A tail fin on a drone is a hollow shell of two thin ABS skins. Its outer half has nothing inside between two ribs, and the skins there need holding apart.

Heights are from the tail boom's axis:
- The lower rib's top face is at 123 mm, the upper rib's lower face at 287 mm.
- The section is thickest 30% behind its leading edge. That line leans back by 20° toward the tip.
- On it, the skins' inner faces are 16.9 mm apart at 124 mm height and 10.3 mm at 286 mm.
- A side gust loads this half with about 30 N.
- The part is closed in for good, so it must bond to the skins' material.
- Eighty a year.

A flat web along the thickest line gives the skins the greatest depth to work across. It is cut by laser from 3 mm ABS sheet, the skins' own material, so one adhesive suits every joint.

The web is a plain trapezoid, 172 mm long along the leaning line. It is 16.7 mm high at the lower end and 10.1 mm at the upper, leaving 0.1 mm for glue at each skin. It stops 1 mm short of both ribs, or 0.5 mm at the nearest corner, so a small tolerance in rib position can't push the skins apart.

Strength is no issue: 30 N of shear on 16.7 × 3 mm is 0.6 MPa. The 3 mm edge is there for gluing width. The part has no holes or flanges.

The part in build123d (millimetres):

```python
"""Fin spar."""

import math
from build123d import *

BOND = 0.1
FIN_ROWS = [(20, 452, 22), (45, 412, 22), (292, 284, 12)]  # height, leading edge, thickness
FIN_TRAIL, FIN_T = 140, 1.2
WEB_T, WEB_CHORD = 3, 0.3  # the spar between middle and tip rib, where the section is thickest
FIN_RIBS = [(20, 8, 180, 356), (118, 5, 180, 350), (287, 5, 170, 280)]  # height, thickness, from, to


def fin_row(rows, z):
    """Leading edge and thickness at a height."""
    (z0, *low), (z1, *high) = next(pair for pair in zip(rows, rows[1:]) if z <= pair[1][0])
    return [a + (b - a) * (z - z0) / (z1 - z0) for a, b in zip(low, high)]


def web_ends(rows, trail, ribs):
    """Both ends of a fin's spar, as points on the inside of the +Y skin."""
    ends = [(z, *fin_row(rows, z)) for z in (ribs[1][0] + ribs[1][1] + 1, ribs[2][0] - 1)]
    return [Vector(lead - WEB_CHORD * (lead - trail), thick / 2 + 0.8 * WEB_CHORD - FIN_T - BOND, z) for z, lead, thick in ends]


def make_fin_web(*fin):
    """Lies in XY, from its root along X."""
    root, tip = web_ends(*fin)
    length = math.hypot(tip.X - root.X, tip.Z - root.Z)
    with BuildPart() as web:
        with BuildSketch():
            Polygon((0, -root.Y), (length, -tip.Y), (length, tip.Y), (0, root.Y), align=None)
        extrude(amount=WEB_T / 2, both=True)
    return web.part


FIN = (FIN_ROWS, FIN_TRAIL, FIN_RIBS)

result = make_fin_web(*FIN)
```
